Design the small fixing tab that holds a slide-in battery, and elsewhere a switch panel, to the welded steel frame of a mobile robot; each robot has four, so 1,200 a year. The tab stands square on a frame wall, which offers either a slot of 4.2 x 20.2 mm through 4 mm plate or an open notch 4 mm deep and 20.2 mm long in the edge of 3 mm sheet, and it takes two M4 screws, 14 mm from the wall's face and 12 mm above and below the slot's middle. The battery's case passes 24 mm from the wall, and a 3 g jolt of its 8 kg pulls on two tabs with about 118 N each, along the screws.

Welding to a steel frame settles the material: S235, laser cut from 4 mm plate, tapped, and coated together with the frame.

A tenon 20 mm long and 3 mm deep drops into the slot or the notch, so the weld fixture needn't set the height. In 3 mm sheet it ends flush, and in 4 mm plate it stays 1 mm back.

The tab reaches 22 mm from the wall. That leaves 8 mm of metal beyond the screw centres and 2 mm to the passing battery. It is 40 mm high, 8 mm past each screw, with 4 mm radii on the outer corners where hands and battery pass.

The jolt bends it at the wall: 118 N × 14 mm / 107 mm³ gives about 15 MPa, so the thickness serves the M4 threads rather than strength.

CAD program (build123d, mm):

```python
"""Lug, drawn lying flat: X runs out from the wall's face, Y is up from the slot's middle, and Z is the thickness."""

from math import acos, sin, tan
from build123d import *

PLATE_T = 4
TENON_L = 20
TENON_SUNK = 1
LUG_W, LUG_H, LUG_HOLE_AT, LUG_PITCH = 22, 40, 14, 24
UP = (Align.CENTER, Align.CENTER, Align.MIN)


def corners(outline):
    """For each corner (x, y) or (x, y, radius) of a closed outline: where its arc starts, its middle, its end, and its radius, negative if it turns right."""
    out = []
    for before, point, after in zip([outline[-1], *outline], outline, [*outline[1:], outline[0]]):
        radius, here = point[2] if len(point) > 2 else 0, Vector(*point[:2])
        back, on = (Vector(*before[:2]) - here).normalized(), (Vector(*after[:2]) - here).normalized()
        half = acos(max(-1, min(1, back.dot(on)))) / 2
        run = radius / tan(half)
        middle = here + (back + on).normalized() * (radius / sin(half) - radius) if radius else here
        out.append((here + back * run, middle, here + on * run, radius if on.cross(back).Z > 0 else -radius))
    return out


def sketch(outline, plane=Plane.XY):
    ends, edges = corners(outline), []
    for (start, middle, end, radius), following in zip(ends, [*ends[1:], ends[0]]):
        if radius:
            edges.append(Edge.make_three_point_arc(start, middle, end))
        if (following[0] - end).length > 1e-6:
            edges.append(Edge.make_line(end, following[0]))
    face = Face(Wire(edges))
    return plane * (face if face.normal_at().Z > 0 else -face)


def jog(edge, middle, depth, length):
    """The corners of a tenon or notch on an edge that runs along +Y at that X."""
    return [(edge, middle - length / 2), (edge + depth, middle - length / 2), (edge + depth, middle + length / 2), (edge, middle + length / 2)]


TENON_H = PLATE_T - TENON_SUNK
LUG_OUTLINE = [(0, -LUG_H / 2), (LUG_W, -LUG_H / 2, 4), (LUG_W, LUG_H / 2, 4), (0, LUG_H / 2), *jog(0, 0, -TENON_H, TENON_L)[::-1]]
LUG_HOLES = [(LUG_HOLE_AT, side * LUG_PITCH / 2, 4) for side in (-1, 1)]
outline = LUG_OUTLINE
thickness = PLATE_T
holes = LUG_HOLES
slots = ()

with BuildPart() as piece:
    extrude(sketch(outline), thickness)
    for slot in slots:
        extrude(sketch(slot), thickness, mode=Mode.SUBTRACT)
    for diameter in {hole[2] for hole in holes}:
        with Locations(*[hole[:2] for hole in holes if hole[2] == diameter]):
            Cylinder(diameter / 2, thickness, align=UP, mode=Mode.SUBTRACT)

result = piece.part
```
